Workshops that service a small placement head must be able to read its type and electrical ratings without taking it off the machine. The label sits on the motor.

- Place: one flat side of the painted steel stator, 20 mm wide and 25 mm long, with long edges rounded to 1 mm.
- At both ends of the 25 mm length the stator meets separate end caps. The label must not bridge these joints, since the caps come off for repair.
- Neighbouring heads may stand close: no more than 0.5 mm may be added to the motor's side.
- The surface may reach 80 °C and is wiped with cleaning alcohol.
- It is applied by hand as the last step, after testing.
- No mechanical load.
- 3,000 a year.

Self-adhesive PET film, 0.1 mm thick, suits a warm surface that is wiped with alcohol, where paper would soak and tear. It uses a fifth of the thickness allowed.

The label is 15 mm wide, which leaves 2.5 mm on each side and keeps it off the rounded edges, where film tends to lift. It is 23 mm long, which leaves 1 mm at each end. A label as long as the stator would give more room for text but no slack at the cap joints, and nobody places film by hand that exactly: if it landed 0.5 mm off, it would bridge a joint by 0.5 mm. At 23 mm the same error still leaves 0.5 mm of bare stator before the joint.

Corners are rounded to 1.5 mm, because a sharp corner is the first place to peel when wiped. A steel-rule die cuts this simple outline in one stroke and costs little to make.

The model, in FreeCAD:

```python
"""Label."""

import FreeCAD as App
import Part
from FreeCAD import Vector

LABEL_W, LABEL_L, LABEL_R, LABEL_T = 15, 23, 1.5, 0.1  # ends 1 short of each cap joint

label = Part.makeBox(LABEL_L, LABEL_W, LABEL_T, Vector(-LABEL_L / 2, -LABEL_W / 2, 0))
corners = [e for e in label.Edges if e.BoundBox.ZLength > LABEL_T / 2]
label = label.makeFillet(LABEL_R, corners)

result = label
Part.show(result)
```
